In a walking toy, a loose acetal gear must drive its shaft one way, let go if the mechanism is held, and slip easily when the motor reverses. You design the piece on the shaft that the gear engages.

From the gear's face (0), five face teeth stand 0.45 mm high between radii 4.5 and 6.5 mm. Each has one 45 degree flank and one ramp spread over 42 degrees. Seen from your piece, the flanks face anticlockwise, the way the gear drives. A pinion turns the gear at a pitch radius of 8.5 mm. A spring pushes the gear toward your piece with 7 N and stiffens by 2.1 N/mm. The shaft is 3.0 mm thick with a flat 1.0 mm from its axis. The flat begins at 0.5 mm, with a shoulder that stops your piece, and runs to the shaft's far end. The next part on the shaft starts at 6.1 mm and rests against yours. A fixed post leaves 9 mm of radius.

It should let go near 70 mN m driving and slip below 20 mN m in reverse. The space is greased. 100,000 a year.

The gear is acetal, so I mould this piece in PA6: two different plastics rub with less wear than a like pair.

It carries five matching teeth, 0.45 mm high, on a disc 14 mm across and 1.8 mm thick. Greased, the friction is about 0.1, and the 45 degree flanks alone would let go at 8 N x 5.5 mm x tan 50.7° = 54 mN m. The gear must also slide back along its shaft and its pinion, which the drive loads with about 8 N each. That adds 2 x 0.1 x 8 N = 1.6 N, so it lets go at 9.6 N x 5.5 mm x tan 50.7° = 65 mN m. The ramps rise 0.5 mm over 4 mm, about 7 degrees, and slip at 9 to 10 mN m. Both meet the request with the given spring.

The disc starts 0.5 mm from the gear's face, so the teeth engage to nearly their full height. Behind it a 7 mm hub brings the length to 5.6 mm and sets the place of the next part.

The bore is D-shaped and 0.06 mm under the shaft's size. The flat carries the torque and fixes the angle, and the press fit holds it along the shaft.

The model, in CadQuery:

```python
"""Pawl hub. z = 0 is the disc's toothed face, 0.5 mm from the gear's face, and z runs away from the gear."""

import math
import cadquery as cq

DRAFT = 1.0
LEAD = 0.3


def polar(start, length, angle):
    return (start[0] + length * math.cos(math.radians(angle)), start[1] + length * math.sin(math.radians(angle)))


FACE = 2.5
CRANK_D = 3
GRIP = 0.06
CRANK_FLAT = 1
OUTPUT_X = -2.4
RATCHET_TEETH, RATCHET_R, RATCHET_RISE, RATCHET_FLANK, RATCHET_LAND, RATCHET_RAMP = 5, (4.5, 6.5), 0.5, 45, 6, 42  # land and ramp in degrees round the axis
WALK_X = OUTPUT_X + RATCHET_RISE
PAWL_X = WALK_X + FACE + RATCHET_RISE
ROD_X = (7.9, 10.9)
ECCENTRIC_X = ROD_X[0] - 1.2


def turned(points):
    """A profile of (radius, z) points revolved round the z axis."""
    return cq.Workplane("XZ").polyline(points).close().revolve(360, (0, 0), (0, 1))


def keyed_bore(d, flat, depth, grip=GRIP):
    """A press bore with a flat toward +x. Its round part has a lead-in; at the flat its face meets the shaft's shoulder."""
    r = (d - grip) / 2
    bore = turned([(0, 0), (r + LEAD, 0), (r, LEAD), (r, depth), (0, depth)])
    beyond = cq.Workplane("XY").box(d, 2 * d, depth + 2, centered=(False, True, False))
    return bore.cut(beyond.translate((flat - grip / 2, 0, -1)))


def ratchet_teeth(face, way):
    """Teeth that stand on a face toward way. Those of the other way fit between them, steep flank on steep flank."""
    flank = math.degrees(2 * RATCHET_RISE / math.tan(math.radians(RATCHET_FLANK)) / sum(RATCHET_R))
    top = RATCHET_RISE - 0.05
    course = [(flank * (0.5 - high / RATCHET_RISE), high) for high in (-0.1, top)]
    course += [(course[1][0] - RATCHET_LAND - k * RATCHET_RAMP / 3, top - k * (top + 0.05) / 3) for k in range(4)]
    near, far = RATCHET_R
    rims = [
        cq.Wire.makePolygon(
            [cq.Vector(*polar((0, 0), r, way * angle), face + way * z) for r, z in ((near, -0.5), (far, -0.5), (far, high), (near, high))],
            close=True,
        )
        for angle, high in course
    ]
    tooth = cq.Solid.makeLoft(rims, True)
    return [tooth.rotate(cq.Vector(0, 0, 0), cq.Vector(0, 0, 1), k * 360 / RATCHET_TEETH) for k in range(RATCHET_TEETH)]


height = ECCENTRIC_X - PAWL_X
disc_r = RATCHET_R[1] + 0.5
tip_r = 3.5 - (height - 1.8) * math.tan(math.radians(DRAFT))

hub = turned([(0, 0), (disc_r, 0), (disc_r, 1.8), (3.5, 1.8), (tip_r, height), (0, height)])
for tooth in ratchet_teeth(0, -1):
    hub = hub.union(cq.Workplane(obj=tooth))
hub = hub.cut(keyed_bore(CRANK_D, CRANK_FLAT, height))

result = hub
```
